The back of our robot's base has an opening for the cables, and we need the panel that closes it and carries the connections.

Measure from the base's centre line and the floor. The opening is 144 wide, from 26 to 130 up. The flat face round it reaches from 4 to 153 and narrows from 184 wide at its foot to 178 at its top. It has M5 threads at 81 either side, at heights 18, 80 and 141. A 1 mm gasket goes between.

The panel carries two heavy-duty sockets, each with a 35 x 65 cutout, a 43 x 93 flange and four M4 screws at 32 x 83. It also carries an air union and a grease union, both M14 with 17 mm hexagons and lock nuts behind, and an inside earth screw, M5. Everything behind the panel must clear the opening's edges. Customers plug and unplug by hand, in dry, dusty halls. 300 a year.

This is a flat panel with many holes, so I cut it by laser from 5 mm S235. At that thickness the socket and earth screws can be tapped straight into it: an M4 thread is seven pitches long, and these screws need no loose nuts. Bare steel under the terminal also makes a good earth.

The outline is 178 x 141 with 5 mm corners. It overlaps the opening by 17 mm at the sides and at least that above and below, which gives the gasket a wide land. Six 5.5 mm holes match the base.

Both sockets stand upright at mid-height, 58 mm apart, which leaves 15 mm between their flanges for the latches. They sit toward one side, the outer cutout 4.5 mm inside the opening's edge. The other side takes the two unions in 14.5 mm holes, one above the other and 30 mm apart, so that a spanner fits. The earth thread is below them, clear of both tubes.

The model, in OpenSCAD:

```openscad
// Connector plate, drawn lying flat: X from the base's centre line, to the right as seen from outside; Y up from the floor; Z outward from the gasket.

$fn = 96;

function four_ways(x, y) = [[x, y], [-x, y], [-x, -y], [x, -y]];

clearance = 5.5;  // for the M5 plate screws

plate_thick = 5;
plate_half = 89;
plate_z = [9, 150];
plate_corner = 5;
plate_holes = [for (y = [-81, 81], z = [18, 80, 141]) [y, z]];

// heavy-duty bulkhead housing, size 10B
socket_at = [[50, 78], [-8, 78]];
socket_cutout = [35, 65];
socket_corner = 2;
socket_holes = four_ways(16, 41.5);
socket_screw = 4;

air_inlet = [-55, 114];
grease_inlet = [-55, 84];
inlet_d = 14;
earth_stud = [-55, 44];
earth_screw = 5;

module rectangle(x0, y0, x1, y1, r) {
    offset(r = r) offset(delta = -r)
        translate([x0, y0]) square([x1 - x0, y1 - y0]);
}

module holes(d, points) {
    for (p = points)
        translate(p) circle(d = d);
}

module socket_opening() {
    rectangle(-socket_cutout[0] / 2, -socket_cutout[1] / 2,
              socket_cutout[0] / 2, socket_cutout[1] / 2, socket_corner);
    holes(socket_screw, socket_holes);
}

linear_extrude(height = plate_thick)
    difference() {
        rectangle(-plate_half, plate_z[0], plate_half, plate_z[1], plate_corner);
        for (at = socket_at)
            translate(at) socket_opening();
        holes(clearance, plate_holes);
        holes(inlet_d + 0.5, [air_inlet, grease_inlet]);
        holes(earth_screw, [earth_stud]);
    }
```
